A gantry's two side beams each rest on two posts and must come off again for transport. This part sits under the beam and joins it to the post's head.

- Above: a steel tube 152.4 mm wide, running lengthwise over the part's centre and permanently joined to it.
- Below: the post's flat head, 230 mm across the beam and 260 mm along it. It has four M12 threads, 196 mm apart across and 200 mm along, 18.75 mm deep and open below.
- M12 x 35 socket screws go in from above, tightened to 70 N m. Nothing may stick out under the head.
- Load: 1.9 kN down, and up to 9.5 kN along the beam when the bridge hits its end stops.
- The two faces must meet flat, or tightening the screws would bend the beam.
- Yearly need: 120.

Flatness after joining is the hard requirement, since welding a tube to a plate pulls it. I take 19.05 mm S235 plate, laser cut to the head's 230 x 260 mm. It is welded on while clamped to a flat table, and then 0.3 mm is ground off its underside. That leaves 18.75 mm.

The thickness also suits the screws. Of an M12 x 35, 16.25 mm reaches into the 18.75 mm thread, so it holds well and doesn't stick out.

The four holes are 13.5 mm, drilled at 196 x 200 mm. Their centres lie 21.8 mm outside the tube's sides, which leaves about 13 mm between a screw's head and the tube for the weld.

At 70 N m each screw clamps with about 29 kN. With a friction of 0.15, four hold 17 kN, so the 9.5 kN of an end stop doesn't shift the joint and no dowel is needed.

The model, in FreeCAD:

```python
"""Beam seat plate."""

import FreeCAD as App
import Part
from FreeCAD import Vector

CLEAR = {4: 4.5, 5: 5.5, 6: 6.6, 8: 9.0, 10: 11.0, 12: 13.5}  # ISO 273 medium
SKIM = 0.3  # seat plates are welded clamped to a flat table and then ground, where a portal mill would cut them
SEAT_W, SEAT_L, SEAT_STOCK, SEAT_R = 230, 260, 19.05, 4  # post top plate and beam seat plate
SEAT_T = SEAT_STOCK - SKIM
SEAT_BOLTS = (196, 200)


def grid(pitch_x, pitch_y, x=0, y=0):
    """Four points round (x, y)."""
    return [(x + i * pitch_x / 2, y + j * pitch_y / 2) for i in (-1, 1) for j in (-1, 1)]


width = SEAT_W
length = SEAT_L
thickness = SEAT_T
radius = SEAT_R
holes = [(CLEAR[12], grid(*SEAT_BOLTS))]

plate = Part.makeBox(width, length, thickness, Vector(-width / 2, -length / 2, 0))
corners = [e for e in plate.Edges if e.BoundBox.ZLength > thickness / 2]
plate = plate.makeFillet(radius, corners)
for d, points in holes:
    for x, y in points:
        plate = plate.cut(Part.makeCylinder(d / 2, thickness + 2, Vector(x, y, -1)))

result = plate
Part.show(result)
```
